A cold water tank inside an instrument will sweat and drip on what's below. Stop that for the tank's sides and bottom.

Conditions: coolant at 10 C, room air at 25 C and 60 % humidity, which puts the dew point at 16.7 C.

The tank, measured from the centre of its underside, is 64 mm high and 120 x 60 mm at the top, with 12 mm corners. Its sides taper inward by 1 degree toward the bottom, where the edge is rounded at 4 mm. A welded lid adds 2.5 mm of height with the same outline. Hose stubs of 8 mm leave the bottom at (46, -5) and (24, 9.5), and an M8 nut, 15 mm across its corners, sits at (-30, 0). The filled tank, about half a kilogram, rests on a metal shelf with your part in between. It goes on from below before the hoses are fitted. 3,000 a year.

Thickness comes first. For closed-cell foam at 0.035 W/mK and still air at 8 W/m2K, 5 mm gives a skin of 25 - 15 x 0.125 / 0.268 = 18 C, above the dew point. With 3 mm it would be about 16 C and could sweat. So it is 5 mm all over.

Closed cells matter because open foam would fill with water and stop insulating. I have it moulded in polyurethane as a one-piece tub: flat sheet would leave seams at every corner, and each seam is a cold line. The tank's own taper lets the foam leave its mould and slide on easily.

The wall continues 2.5 mm above the tank's edge to cover the side of the lid and its weld. In the floor, two 8.2 mm holes fit closely round the stubs, and a 15 mm hole takes the nut. The floor also serves as the cushion between tank and shelf.

The model, in build123d:

```python
"""Tank jacket. Closed-cell foam keeps the skin above the dew point."""

from math import radians, tan
from build123d import *

X = Vector(1, 0, 0)
Z = Vector(0, 0, 1)
DRAFT = 1
BASE_Z = 4
FOAM_T = 5
SHEET = 1.5
DECK = BASE_Z + SHEET
COUPLING_Y = 56.5
NECK_Y = 47
TANK_W = 120
TANK_L = 60
TANK_H = 64
TANK_WALL = 2.5
STUB_D = 8
PUMP = Vector(46, 42, DECK)
RETURN_X = 24
FLOAT_X = -30


def cut(*solids):
    add(list(solids), mode=Mode.SUBTRACT)


def rod(at, way, d, length, draft=0):
    """A pin, boss or hole that narrows along its way by the draft."""
    plane = Plane(at, z_dir=way)
    if draft:
        return Solid.make_cone(d / 2, d / 2 - length * tan(radians(draft)), length, plane)
    return Solid.make_cylinder(d / 2, length, plane)


def pad(plane, w, h, r, length, draft=0):
    """A rounded rectangle that narrows from its plane by the draft."""
    less = length * tan(radians(draft))
    with BuildPart() as p:
        for height, inset in ((0, 0), (length, less)):
            with BuildSketch(plane.offset(height)):
                RectangleRounded(w - 2 * inset, h - 2 * inset, max(r - inset, 0.5))
        loft(ruled=True)
    return p.part


TANK_PORTS = [(PUMP.X, PUMP.Y - NECK_Y), (RETURN_X, COUPLING_Y - NECK_Y)]


def tank_room(depth):
    with BuildPart() as p:
        add(pad(Plane((0, 0, TANK_H), x_dir=X, z_dir=-Z), TANK_W - 2 * depth, TANK_L - 2 * depth, 12 - depth, TANK_H - depth, DRAFT))
        fillet(p.edges().group_by(Axis.Z)[0], 4 - depth)
    return p.part


with BuildPart() as p:
    add(tank_room(-FOAM_T))
    cut(tank_room(0))
    extrude(p.faces().sort_by(Axis.Z)[-1], TANK_WALL)  # up round the lid's edge
    cut(rod((FLOAT_X, 0, -FOAM_T), Z, 15, FOAM_T, -DRAFT), *[rod((x, y, -FOAM_T), Z, STUB_D + 0.2, FOAM_T, -DRAFT) for x, y in TANK_PORTS])

result = p.part
```
